Where a robot's front and rear plastic covers meet, a drive wheel turns just behind the seam. The covers need backing there, and must not be pushed on to the wheel.

From the robot's mid-plane (x), drive axle (y) and ground (z):
- The covers' inner faces lie at x 241.9 at z 103 and lean inward 1 degree going up. The covers meet at y 0, and their lower edge is at z 75.
- Cover screws, M4: y ±75 at z 91, and y ±13 at z 165.
- Bulkheads: faces at y ±116, with 5.5 mm holes for M4 screws at x 190, z 87 and 117. The screws come from the bulkheads' far sides.
- Wheel hub: a flat cover 94 mm across at x 233.5, centred at z 85 and rising by 10.
- Someone may push on the seam with 100 N.

Needed: 400 a year.

Only about 8 mm separates covers and hub, so the guard must be thin yet span 232 mm between the bulkheads. I bend it from 3 mm aluminium as a shallow U, 231.6 long and 50 high. It lies 0.2 behind the covers and at least 4.5 from the hub.

Taken as a plain supported strip, it bows 100 × 231³/(48 × 70,000 × 112) = 3.3 mm under the push, so it stays off the hub. A push high on the seam also twists it, which is to be tested. The 60 mm legs stiffen it further and reach back to the bulkhead screws.

A tongue 46 wide rises 47 above the strip to back the seam and take the upper cover screws. Nobody can hold a nut behind any of these screws, so all eight holes are 5.4 mm, for M4 clinch nuts.

The model, in CadQuery:

```python
"""Wheel guard, drawn about its own origin: x runs along the robot, y up the covers and z out towards them.

The origin is the middle of the 50 mm strip's outer face. On the robot it lies at x 241.7 on either side, y 0 and z 103,
and the guard leans inward 1 degree with the covers.
"""

import cadquery as cq

CLINCH = {3: (4.2, 6.3, 1.5), 4: (5.4, 7.9, 2), 6: (8.7, 11, 4)}  # shank, body, height


def two(x, y=0):
    return [(-x, y), (x, y)]


WELL_Y = 118
BULKHEAD_T = 2
BULKHEAD_FACE = WELL_Y - BULKHEAD_T
GUARD_T, GUARD_H, GUARD_LEG, GUARD_PLAY, LAP_W, LAP_H = 3, 50, 60, 0.2, 46, 47  # behind the shells' seam on each side
GUARD_FEET, SEAM_HOLES = [(-15, 52), (15, 52)], two(75, -12) + two(13, 62)  # up from the guard's middle and in from its face; along and up
GUARD_Y, LEG_HOLES = BULKHEAD_FACE - GUARD_PLAY, [(up, -deep) for up, deep in GUARD_FEET]
BEND_R = 4  # inside the bends


def make_wheel_guard():
    base = cq.Workplane("XY", origin=(0, 0, -GUARD_LEG))
    inside = (
        base.box(2 * (GUARD_Y - GUARD_T), GUARD_H, GUARD_LEG - GUARD_T, centered=(True, True, False))
        .edges("|Y and >Z")
        .fillet(BEND_R)
    )
    strip = (
        base.box(2 * GUARD_Y, GUARD_H, GUARD_LEG, centered=(True, True, False))
        .edges("|Y and >Z")
        .fillet(BEND_R + GUARD_T)
        .cut(inside)
    )
    lap = (
        cq.Workplane("XY")
        .center(0, (GUARD_H + LAP_H) / 2 - 5)
        .rect(LAP_W, LAP_H + 10)
        .extrude(-GUARD_T)
        .edges("|Z")
        .fillet(5)
    )
    seam_holes = cq.Workplane("XY").pushPoints(SEAM_HOLES).circle(CLINCH[4][0] / 2).extrude(2 * GUARD_T, both=True)
    leg_holes = cq.Workplane("YZ").pushPoints(LEG_HOLES).circle(CLINCH[4][0] / 2).extrude(2 * GUARD_Y, both=True)
    return strip.union(lap).cut(seam_holes).cut(leg_holes)


result = make_wheel_guard()
```
